The side windows of a free-flooding submarine hull need glazing. There are six a boat, so 12,000 a year, all alike.

The hull is a barrel of 88 mm outside radius with a 2 mm plastic wall. Each opening is a slot with round ends, 62 mm along the boat and 40 mm round it, cut straight through sideways. A grille is screwed on over it and beds on the hull's outer skin, so nothing may stand proud of that skin. Inside there should be no step that catches on the frame.

Water stands on both sides, so there is no pressure to carry, only a poking finger. Owners look through the windows at warning lamps and for leaks. The glazing stays in for good.

The hull is curved, so a flat sheet would stand proud or leave gaps. I mould the pane in polycarbonate to the barrel's own curve; it is clear, and a finger won't crack it.

Its faces have radii of 87.8 and 86.2 mm, which makes it 1.6 mm thick and leaves it 0.2 mm below the hull's skin on both sides. The grille therefore beds on the hull, not on the pane.

The outline is the opening's slot less 0.3 mm overall, with straight sides, so that it drops in from outside and leaves a thin gap for cement all round. Each end is cut off flat by 0.7 mm. The mould's gate sits on one of these flats, where its stub has room and need not be trimmed flush. With both ends alike, the pane fits either way round.

The part in FreeCAD (millimetres):

```python
"""Window pane."""

import FreeCAD as App
import Part
from FreeCAD import Vector

HULL_R = 88
WINDOW = (62, 40)
PANE_PLAY, PANE_FLAT = 0.3, 0.7  # a flat at each end of a pane, under the grille's rim, leaves room for the gate's vestige


def hull_barrel(radius):
    """The hull under a side window, in the window's frame: z outward from the skin, x along the boat."""
    # drawn toward -x, which puts the cylinder's seam at the bottom, clear of the pane
    return Part.makeCylinder(radius, 120, Vector(60, 0, -HULL_R), Vector(-1, 0, 0))


def slot(length, width, z):
    """A face with round ends, length by width overall, centred at height z."""
    r = width / 2
    c = length / 2 - r
    return Part.Face(Part.Wire([
        Part.LineSegment(Vector(-c, -r, z), Vector(c, -r, z)).toShape(),
        Part.Arc(Vector(c, -r, z), Vector(c + r, 0, z), Vector(c, r, z)).toShape(),
        Part.LineSegment(Vector(c, r, z), Vector(-c, r, z)).toShape(),
        Part.Arc(Vector(-c, r, z), Vector(-c - r, 0, z), Vector(-c, -r, z)).toShape(),
    ]))


pane = slot(WINDOW[0] - PANE_PLAY, WINDOW[1] - PANE_PLAY, -6).extrude(Vector(0, 0, 8))
flat_length = WINDOW[0] - PANE_PLAY - 2 * PANE_FLAT
pane = pane.common(Part.makeBox(flat_length, WINDOW[1], 8, Vector(-flat_length / 2, -WINDOW[1] / 2, -6)))
pane = pane.common(hull_barrel(HULL_R - 0.2))
pane = pane.cut(hull_barrel(HULL_R - 1.8))

result = pane.removeSplitter()
Part.show(result)
```
